A drone's arm folds down by 90°, and this is the moving half of the joint, carrying a 40 mm carbon tube. From the parting face (x outward, z up from the tube's axis), a 6 mm hinge pin crosses at (0, −29) in a fixed fork with a 10.2 mm slot, its ears 20 mm wide overall and reaching x = 6.5. Seen from the side, the ears are 13 mm high, centred on the pin, with 4.5 mm corner radii. The fixed half's face is 45 mm round; folded, the arm stops on its flat, 6.5 mm behind the pin and ending 11 mm below it. A latch fork with a 5.2 mm slot pushes on a 4 mm cross pin at (28, 33.6) with 700 N, and a lever rests 5 mm above that pin. Thrust is 180 N upward at x = 495. Three leads of up to 4.5 mm bend through the joint. Outdoors; 600 a year.

Thrust gives 180 × 0.495 = 89 N m, which presses the faces together at the top and pulls on the pin some 50 mm below with 1.8 kN. The tongue is 10 mm wide and bored 8 mm for a lined bush. That leaves 2.5 mm above and below the bush, at 36 MPa on average, so I mill the sleeve from 7075-T6.

Pockets 7.6 mm deep beside the tongue clear the fork's ears by 1.1 mm with the arm straight or folded, but by only 0.3 mm halfway, where the ears' corners reach 7.3 mm from the pin. Behind the pockets a flat sole meets the stop when the arm is folded.

The tube sits 69 mm deep in a 40.05 mm bore against a 9 mm shoulder. Two M4 screws clamp it across a sawn slit, and rivets at x = 30 fix its angle. The axis of a 40 mm saw would run only 5.5 mm below the clamp lug, with no room for a flange round the saw's 10 mm bore. So the slit is drawn for a 63 mm saw, at full depth from x = 50: its axis runs 17 mm below the lug, its 32 mm flange passes with 1 mm to spare, and its rim clears the sole by over 7 mm. The 34 mm lead bore has a 1.5 mm bevel at the parting face, where the leads bend. The latch eye is 5 mm wide with a 5 mm radius, so its crown is also the lever's rest.

The model, in CadQuery:

```python
"""Fold sleeve."""

import math
import cadquery as cq

TUBE_D = 40
TUBE_SEAT = 40.05
CABLE_BORE, CABLE_EDGE = 34, 1.5  # and its bevel at the fold
RIVET_HOLE = 3.3
CLEAR = {2.5: 2.9, 3: 3.4, 4: 4.5, 5: 5.5, 6: 6.4}
COVE_R, CORNER_R, SLOT_R = 6.5, 3.5, 2  # inside corners left by the cutters
LEAD_IN = 0.5
COLLAR_D, FLAT_Z = 45, 23
RIB_W, LUG_Z, CLAMP_Z, SLIT_W = 20, -31.5, -26.5, 1.5
SPOTFACE_D, SPOTFACE = 7.5, 2.5
FOLD_SLEEVE_L = 78
SHOULDER_L = 9
SLEEVE_SCREWS = (55, 70)
SLEEVE_RIVET = 30
HINGE_Z, KNUCKLE_R, TONGUE_W, HINGE_PLAY = -29, 6.5, 10, 0.2
SOLE_L = 13
BUSH_D = 8
FORK_ROOF = -20.3
RELIEF_L = 7.6
SLIT_SAW, SLIT_END, SLIT_TOP = 63, 50, -17  # the saw's 32 flange passes 1 below the clamp lug
LEVER_PIVOT, KNEE, STRUT_X, PAST_CENTRE = (0, 34), (74, 29), 28, 1.5
LEVER_DROP = math.degrees(math.atan2(LEVER_PIVOT[1] - KNEE[1], KNEE[0] - LEVER_PIVOT[0]))
STRUT_PIVOT = (STRUT_X, LEVER_PIVOT[1] - STRUT_X * math.tan(math.radians(LEVER_DROP)) + PAST_CENTRE / math.cos(math.radians(LEVER_DROP)))
LUG_R = 5
EYE_W = 5
LATCH_HOLE = 4
MOUNT_W = 54


def cross_bore(points, d, start, depth):
    """Cylinders at points (x, z), from y = start towards -y."""
    return cq.Workplane("XZ", origin=(0, start, 0)).pushPoints(points).circle(d / 2).extrude(depth)


def clamp_holes(points, width):
    """Across a slit lug, from +y: a spot face, a clearance hole in the near ear and M4 in the far one."""
    return (
        cross_bore(points, 4, width / 2, width)
        .union(cross_bore(points, CLEAR[4], width / 2, width / 2))
        .union(cross_bore(points, SPOTFACE_D, width / 2 + TUBE_D, TUBE_D + SPOTFACE))
    )


def collar(d, ribs, length):
    """A round collar with ribs (width, height reached), blended in."""
    body = cq.Workplane("YZ").circle(d / 2).extrude(length)
    for width, reach in ribs:
        body = body.union(cq.Workplane("YZ").center(0, reach / 2).rect(width, abs(reach)).extrude(length))

    def in_corner(edge):
        c = edge.Center()
        return abs(math.hypot(c.y, c.z) - d / 2) < 1e-4 and abs(c.z) > 1

    return body.edges("|X").filter(in_corner).fillet(COVE_R)


low, high, eye_top = HINGE_Z - KNUCKLE_R, HINGE_Z + KNUCKLE_R, STRUT_PIVOT[1] + LUG_R
lug_start, tip = SLEEVE_SCREWS[0] - 7, KNUCKLE_R - HINGE_PLAY

# the side view
side = (
    cq.Workplane("XZ", origin=(0, COLLAR_D, 0))
    .moveTo(0, FLAT_Z)
    .lineTo(0, high)
    .lineTo(-tip, high)
    .lineTo(-tip, low)
    .lineTo(SOLE_L, low)
    .lineTo(SOLE_L + 5, -FLAT_Z)
    .lineTo(lug_start, -FLAT_Z)
    .lineTo(lug_start, LUG_Z)
    .lineTo(FOLD_SLEEVE_L, LUG_Z)
    .lineTo(FOLD_SLEEVE_L, FLAT_Z)
    .lineTo(STRUT_X + LUG_R, FLAT_Z)
    .lineTo(STRUT_X + LUG_R, STRUT_PIVOT[1])
    .threePointArc((STRUT_X, eye_top), (STRUT_X - LUG_R, STRUT_PIVOT[1]))
    .lineTo(STRUT_X - LUG_R, FLAT_Z)
    .close()
    .extrude(2 * COLLAR_D)
)
for x, z, r in [
    (-tip, high, KNUCKLE_R - 2),
    (-tip, low, tip),
    (SOLE_L, low, 2),
    (SOLE_L + 5, -FLAT_Z, CORNER_R),
    (lug_start, -FLAT_Z, CORNER_R),
    (lug_start, LUG_Z, 2),
    (STRUT_X + LUG_R, FLAT_Z, CORNER_R),
    (STRUT_X - LUG_R, FLAT_Z, CORNER_R),
]:
    side = side.edges(cq.selectors.NearestToPointSelector((x, 0, z))).fillet(r)

# the tongue
tongue = cq.Workplane("YZ").center(0, HINGE_Z).rect(TONGUE_W, 2 * KNUCKLE_R).extrude(-KNUCKLE_R)

# the tube seat and the cable bore, with their bevels
seat_r, cable_r = TUBE_SEAT / 2, CABLE_BORE / 2
bores = (
    cq.Workplane("XY")
    .polyline([
        (0, 0),
        (0, cable_r + CABLE_EDGE),
        (CABLE_EDGE, cable_r),
        (SHOULDER_L, cable_r),
        (SHOULDER_L, seat_r),
        (FOLD_SLEEVE_L - LEAD_IN, seat_r),
        (FOLD_SLEEVE_L, seat_r + LEAD_IN),
        (FOLD_SLEEVE_L, 0),
    ])
    .close()
    .revolve(360, (0, 0, 0), (1, 0, 0))
)

# room for the fork's ears beside the tongue
ear_room = (
    cq.Workplane("XY")
    .box(RELIEF_L, RIB_W - TONGUE_W / 2, RIB_W, centered=False)
    .translate((0, TONGUE_W / 2, FORK_ROOF - RIB_W))
    .edges("|X")
    .edges("<Y and >Z")
    .fillet(SLOT_R)
)

# the slit runs out with the saw's radius
slit = (
    cq.Workplane("XZ", origin=(0, SLIT_W / 2, 0))
    .center(SLIT_END + FOLD_SLEEVE_L / 2, SLIT_TOP - SLIT_SAW / 2)
    .slot2D(FOLD_SLEEVE_L + SLIT_SAW, SLIT_SAW)
    .extrude(SLIT_W)
)

result = (
    collar(COLLAR_D, [(RIB_W, low), (EYE_W, eye_top)], FOLD_SLEEVE_L)
    .union(tongue)
    .intersect(side)
    .cut(bores)
    .cut(ear_room)
    .cut(ear_room.mirror("XZ"))
    .cut(cross_bore([(0, HINGE_Z)], BUSH_D, TONGUE_W / 2, TONGUE_W))
    .cut(cross_bore([STRUT_PIVOT], LATCH_HOLE - 0.02, EYE_W / 2, EYE_W))
    .cut(clamp_holes([(x, CLAMP_Z) for x in SLEEVE_SCREWS], RIB_W))
    .cut(cross_bore([(SLEEVE_RIVET, 0)], RIVET_HOLE, MOUNT_W / 2, MOUNT_W))
    .cut(slit)
)
```
